- Stops a suspension pivot pin from working out sideways, and lets it out for service.
- Datum: pin axis, on the outer face of the steel cheek that holds the pin.
- Pin: just under 20 mm, standing 7.7 mm out of the cheek. A groove runs round it, 15 mm in diameter at the bottom, from 0.3 below the cheek's face to 4.3 above it.
- Cheek: 44 wide, reaching 61.5 below the axis, with two M5 threads 12 to either side and 17.5 below the axis.
- Load: up to 0.5 kN along the pin, from friction in the bushes.
- A wheel turns 48 mm from the axis.
- Floor dust and vibration. The vehicle has four such pins, so 240 a year.

A flat plate whose straight edge slides up into the groove holds the pin with no loose ring to spring away. It is laser cut from 4 mm S235 and zinc plated, and fits the 4.6 mm groove with 0.3 mm on each side.

The edge lies 7.8 mm below the axis. That clears the groove's bottom by 0.3 mm and hooks about 2 mm behind the pin's full diameter.

The plate is 40 × 18 mm, inside the cheek's width and clear of the wheel. Two 5.5 mm holes take the M5 screws, with at least 5 mm of metal round each. With 0.5 kN at the edge, 9.7 mm from the screw line, the bending stress is 6 × 4,850 / (29 × 16) = 63 MPa.

CAD program (build123d, mm):

```python
"""Keeper."""

from functools import cache
from build123d import *

CUT_PLAY = 0.3  # on each side of a cut or welded face
PIVOT_GROOVE = 15
KEEPER_T, KEEPER_L, KEEPER_H, KEEPER_SCREWS = 4, 40, 18, [(-12, -17.5), (12, -17.5)]
CLEAR = {3: 3.4, 4: 4.5, 5: 5.5, 6: 6.6, 8: 9, 10: 11, 12: 13.5}


@cache
def make_keeper():
    with BuildPart() as keeper:
        with BuildSketch():
            with Locations((0, -PIVOT_GROOVE / 2 - CUT_PLAY)):
                RectangleRounded(KEEPER_L, KEEPER_H, 2, align=(Align.CENTER, Align.MAX))
            with Locations(*KEEPER_SCREWS):
                Circle(CLEAR[5] / 2, mode=Mode.SUBTRACT)
        extrude(amount=KEEPER_T)
    return keeper.part


result = make_keeper()
```
